- Sits behind the rear ball bearing of a lathe spindle. It passes the lock nut's clamp to the inner ring and keeps chips out of the housing.
- Measured backward from the bearing's rear face: the lock washer's face is at 6 mm, and so is the end of the housing.
- Bearing: 35 mm bore, inner ring 43.6 mm across, a seal on each side. The outer ring stands still.
- Housing bore: 62 mm, with a 1 mm chamfer at its end; also still.
- The washer presses between 17.6 and 20.2 mm radius, with about 7 kN.
- The shaft is 35 mm and turns at up to 2,500 rpm in wood dust and dry chips.
- 1,000 a year, with no upkeep.

One turned piece of C45 does both jobs. Its 35.05 mm bore slides on the shaft, and its two ends are ground parallel 6 mm apart, because a skewed face would tilt the inner ring.

Toward the bearing a 42 mm boss stands 1 mm proud. It touches the inner ring alone and holds the rim clear of the fixed outer ring. The washer presses straight behind this boss, so the clamp passes through in line: 7 kN on 309 mm² is 23 MPa.

The rim is 61.4 mm across and 5 mm wide. It runs in the 62 mm bore with a gap of 0.3 mm all round, about 4 mm long inside the chamfer. Nothing rubs, so nothing wears or needs grease. The gap stops chips but not fine dust, which is left to the bearing's own seal.

CAD program (FreeCAD, mm):

```python
"""Spacer. z = 0 is the lock washer's face; z runs toward the bearing, whose rear face is at z = 6."""

import FreeCAD as App
import Part
from FreeCAD import Vector

TUBE_END = 40
BEARING_BORE = 35
BEARING_D = 62
BEARING_X = 34  # the bearing's rear face; like TUBE_END, counted from the middle of the housing
SLEEVE_D = 42
SHIELD_D, SHIELD_GAP = BEARING_D - 0.6, 1  # the rim closes the housing's end as a gap seal, and stands this far off the bearing
SPACER_BORE, SPACER_L = BEARING_BORE + 0.05, TUBE_END - BEARING_X

shield = Part.makeCylinder(SHIELD_D / 2, SPACER_L - SHIELD_GAP)
sleeve = Part.makeCylinder(SLEEVE_D / 2, SHIELD_GAP, Vector(0, 0, SPACER_L - SHIELD_GAP))
bore = Part.makeCylinder(SPACER_BORE / 2, SPACER_L + 2, Vector(0, 0, -1))
spacer = shield.fuse(sleeve).cut(bore).removeSplitter()

result = spacer
Part.show(result)
```
